The engine bay of a petrol-driven drone breathes through one opening in its belly hatch, and this part must ram cold air into it: about 0.3 kg/s at 25 m/s. The opening is 210 mm across and 98 mm fore and aft, with 20 mm corners. Measured from its middle, an exhaust outlet begins 94 mm aft and must stay free. The hatch is 0.46 mm sheet, 300 mm wide and gently curved: its outside rises about 7 mm from 55 mm ahead to 78 mm behind, and 10 mm from the middle to 115 mm out. The part stays on the hatch when that is taken off, and meets rain, dust and flying stones. We need 12 a year.

At 25 m/s, 0.3 kg/s needs at least 100 cm² of mouth, and some air always spills. I make the mouth 233 mm wide inside and about 55 mm deep, some 130 cm².

The floor runs nearly level at first, then curves up to meet the hatch about 75 mm behind the opening's middle. That turns the air inward and leaves no blunt step behind. The corners are rounded at 25 mm.

A rim 1.5 mm thick follows the hatch's curve and gives a bonding face all round, so the thin sheet needs no screw holes. It ends 90 mm behind the middle, short of the exhaust outlet.

Twelve curved pieces a year do not pay for a mould, so it is laser-sintered in PA12 with a 1.5 mm wall.

The part in build123d (millimetres):

```python
"""Scoop. Rams cold air into the engine bay, whose only ways out are between the cylinders' fins and past the silencer.

It is drawn in its place on the aircraft: x runs across, y aft from the nose, z up from the floor. The opening's middle is at x = 0, y = 2500, where the hatch's outside lies at z = 382.
"""

import math
from bisect import bisect
from functools import cache
from build123d import *

CHORD_Z = 545  # the wings' chord plane above the floor
ROOT_X = 700
ROOT_LE, ROOT_CHORD, LE_SWEEP, TE_SWEEP = 1125, 1105, 36.5, 26.7
WEDGE, STRAIGHT, NOSE_POWER, FOIL_PEAK, CAMBER = 0.1, 0.66, 2.2, 0.6, 0.11  # a section of 12 %, a wedge from 66 % of the chord on
REFLEX, REFLEX_X, REFLEX_BLEND = 7, 1450, 48  # behind the rear spar the wing turns up by this angle, from nothing at the root to all of it at this station, over this length
LINES = [  # x, leading edge, trailing edge, aerofoil above and below, hump above and below
    (0, -10, 3160, 178, 192, 174, 105),
    (100, 42, 3112, 170, 182, 160, 101),
    (200, 172, 2945, 150, 156, 126, 92),
    (275, 295, 2700, 131, 130, 90, 76),
    (350, 440, 2420, 113, 106, 47, 48),
    (425, 600, 2282, 99, 89, 17, 20),
    (500, 765, 2228, 87, 78, 4, 5),
    (575, 930, 2206, 78, 72, 0, 0),
    (650, 1068, 2210, 71, 69, 0, 0)]
WATERLINE = [(-20, 496), (200, 511), (600, 533), (1000, 544), (1100, CHORD_Z)]  # y and z of the parting between the skins
HUMP_LENGTH, HUMP_PEAK, HUMP_EDGE = 2100, 0.29, 0.003
STATION_PITCH = 25
BOND = 0.12
NOSE_GAP = 0.2
UPPER, LOWER = 1, -1
BODY_SKIN = 0.61
HATCH_T = 0.46
VENT_WALL = 1.5
SCOOP_W, SCOOP_R, SCOOP_RIM, SCOOP_ROWS = 236, 25, 12, [(2445, 325), (2485, 328), (2525, 343), (2555, 364), (2578, 390)]  # ram-air scoop on the engine hatch: y and z of its floor
INLET_Y, INLET = 2500, (210, 98, 20)  # the opening above the scoop
OUTLET_Y, OUTLET_A, OUTLET_B = 2630, 48, 36  # way out for the tailpipe and for the air that cools the silencer
REAR_SPAR = 0.67
X, Y, Z = Vector(1, 0, 0), Vector(0, 1, 0), Vector(0, 0, 1)


def tan(degrees):
    return math.tan(math.radians(degrees))


def batten(rows, start=None, end=None):
    """A fair curve through (x, value) rows with the given end slopes; it runs on straight past the last row."""
    xs, ys = zip(*rows)
    steps = [b - a for a, b in zip(xs, xs[1:])]
    rates = [(b - a) / h for a, b, h in zip(ys, ys[1:], steps)]
    slopes = [rates[0] if start is None else start, *rates[1:], rates[-1] if end is None else end]
    for _ in range(40):
        for i in range(1, len(xs) - 1):
            a, b = steps[i - 1], steps[i]
            slopes[i] = (3 * (rates[i - 1] * b + rates[i] * a) - b * slopes[i - 1] - a * slopes[i + 1]) / (2 * (a + b))

    def value(x):
        if x >= xs[-1]:
            return ys[-1] + slopes[-1] * (x - xs[-1])
        i = max(bisect(xs, x) - 1, 0)
        t = (x - xs[i]) / steps[i]
        return (1 - t) ** 2 * ((1 + 2 * t) * ys[i] + t * steps[i] * slopes[i]) + t * t * ((3 - 2 * t) * ys[i + 1] + (t - 1) * steps[i] * slopes[i + 1])
    return value


ROOT_HEIGHT, TAPER = WEDGE * FOIL_PEAK * ROOT_CHORD, tan(TE_SWEEP) - tan(LE_SWEEP)
ROOT_LINE = (ROOT_X, ROOT_LE, ROOT_LE + ROOT_CHORD, ROOT_HEIGHT, ROOT_HEIGHT, 0, 0)
WING_SLOPES = (tan(LE_SWEEP), tan(TE_SWEEP), WEDGE * FOIL_PEAK * TAPER, WEDGE * FOIL_PEAK * TAPER, 0, 0)
BATTENS = [batten([(row[0], row[k + 1]) for row in (*LINES, ROOT_LINE)], 0, slope) for k, slope in enumerate(WING_SLOPES)]
waterline = batten(WATERLINE, None, 0)


def reflex(x, aft):
    """How far the wing has turned up, at a distance behind its rear spar."""
    grown, aft = min(max((abs(x) - ROOT_X) / (REFLEX_X - ROOT_X), 0), 1), max(aft, 0)
    return tan(REFLEX) * grown ** 3 * (10 - 15 * grown + 6 * grown ** 2) * (aft ** 2 / (2 * REFLEX_BLEND) if aft < REFLEX_BLEND else aft - REFLEX_BLEND / 2)


def mould(x, s, side):
    """The inside of the skin at station x and chord fraction s."""
    le, te, above, below, hump_above, hump_below = (line(abs(x)) for line in BATTENS)
    y, fore = le + s * (te - le), max(1 - s / STRAIGHT, 0)
    q = min(max(te - y, 0) / HUMP_LENGTH, 1)
    foil = (1 - s) * math.sqrt(1 - fore ** NOSE_POWER) / FOIL_PEAK
    hump = (math.sqrt(q + HUMP_EDGE) - math.sqrt(HUMP_EDGE)) * (1 - q) ** 2 / (HUMP_PEAK - math.sqrt(HUMP_EDGE) / 2)
    height = foil * above + hump * max(hump_above, 0) if side == UPPER else foil * below + hump * max(hump_below, 0)
    return Vector(x, y, waterline(y) + CAMBER * (te - le) * s * fore ** 2 + reflex(x, (s - REAR_SPAR) * (te - le)) + side * height)


def normal(x, s, side):
    step = 0.0002
    along = mould(x, min(s + step, 1), side) - mould(x, max(s - step, 0), side)
    return (mould(x + 1, s, side) - mould(x - 1, s, side)).cross(along).normalized() * side


def skin_point(x, s, side, out=0.0, plate=0.0):
    """The point in station x that lies `out` outside the mould line; a rib `plate` thick keeps that distance with both its edges."""
    n = normal(x, s, side)
    y = BATTENS[0](abs(x))
    way = Vector(0, n.Y * (1 - s), n.Z) if s else Vector(0, -1, waterline(y - 1) - waterline(y))  # the rims are trimmed along the parting in front and upright behind
    return mould(x, s, side) + Z * (side * NOSE_GAP / 2 * (not s)) + way * ((out - abs(n.X) * plate / 2) / way.dot(n))


def chord_steps(count, first=0.0, last=1.0):
    """Chord fractions, closer together at the ends."""
    return [first + (last - first) * (1 - math.cos(0.95 * math.pi * k / count)) / (1 - math.cos(0.95 * math.pi)) for k in range(count + 1)]


def spline(points):
    return Edge.make_spline(points, parameters=list(range(len(points))))


def closed(*runs):
    """A closed wire of curves and corner points, joined by straight lines."""
    ends = [(run @ 0, run @ 1) if isinstance(run, Edge) else (Vector(run), Vector(run)) for run in runs]
    edges = []
    for run, (_, a), (b, _) in zip(runs, ends, ends[1:] + ends[:1]):
        edges += [run] * isinstance(run, Edge) + ([Edge.make_line(a, b)] if (b - a).length > 1e-4 else [])
    return Wire(edges)


def stations(x0, x1):
    return list(range(x0, x1 + 1, STATION_PITCH))


def shell(xs, steps, side, inner, outer):
    """The layer between two distances from the mould line."""
    return Solid.make_loft([closed(spline([skin_point(x, s, side, inner) for s in steps]), spline([skin_point(x, s, side, outer) for s in steps[::-1]])) for x in xs], len(xs) == 2)


HATCH_STATIONS = stations(-225, 225)
HATCH_STEPS = [chord_steps(20, 0.2, 0.5), chord_steps(20, 0.56, 0.85), chord_steps(20, 0.74, 0.95)]


def seat(at, z, x=None):
    return Plane(origin=at, z_dir=z, x_dir=x).location


def frame_place(y):
    """An upright plane across the aircraft at y, facing forward; its own y is up."""
    return seat((0, y, 0), -Y, X)


@cache
def air_ways():
    """In the engine hatch: the inlet above the scoop, and the outlet round the tailpipe."""
    with BuildSketch() as ways:
        with Locations((0, INLET_Y)):
            RectangleRounded(*INLET)
        with Locations((0, OUTLET_Y)):
            Ellipse(OUTLET_A, OUTLET_B)
    return ways.sketch


def belly(x0, x1, steps, place, out, top=CHORD_Z + 60):
    """All that lies above a part of the lower skin, in the coordinates of `place`."""
    sections = [[skin_point(x, s, LOWER, BODY_SKIN + out) for s in steps] for x in stations(x0, x1)]
    return place.inverse() * Solid.make_loft([closed(spline(p), (p[0].X, p[-1].Y, top), (p[0].X, p[0].Y, top)) for p in sections])


def form(wall):
    sections = []
    for k, (y, floor) in enumerate(SCOOP_ROWS):
        y += wall * (-1 if k in (0, len(SCOOP_ROWS) - 1) else 0)
        outline = RectangleRounded(SCOOP_W - 2 * wall, 4 * SCOOP_R + 2 * (CHORD_Z - SCOOP_ROWS[-1][1]), SCOOP_R - wall, align=(Align.CENTER, Align.MIN), mode=Mode.PRIVATE)
        sections.append(frame_place(y) * Pos(0, floor + wall * (1 + k / 8)) * outline.wire())
    return Solid.make_loft(sections)
(front, floor), (back, _), face = SCOOP_ROWS[0], SCOOP_ROWS[-1], HATCH_T + BOND
outside, inside, ways = form(0), form(VENT_WALL), air_ways()
layer, above = shell(HATCH_STATIONS, HATCH_STEPS[2], LOWER, face, face + VENT_WALL), belly(-150, 150, HATCH_STEPS[2], Location(), VENT_WALL / 2, 2 * CHORD_Z)
with BuildPart() as rim:
    add(layer)
    with BuildSketch():
        with Locations((0, (front + back + SCOOP_RIM / 2) / 2)):
            RectangleRounded(SCOOP_W + 2 * SCOOP_RIM, back - front + 1.5 * SCOOP_RIM, SCOOP_RIM)
    extrude(amount=CHORD_Z, mode=Mode.INTERSECT)
    extrude(ways, CHORD_Z, dir=Z, mode=Mode.SUBTRACT)
with BuildPart() as scoop:
    add(outside)
    add(inside, mode=Mode.SUBTRACT)
    add(above, mode=Mode.SUBTRACT)
    add(rim.part)

result = scoop.part
```
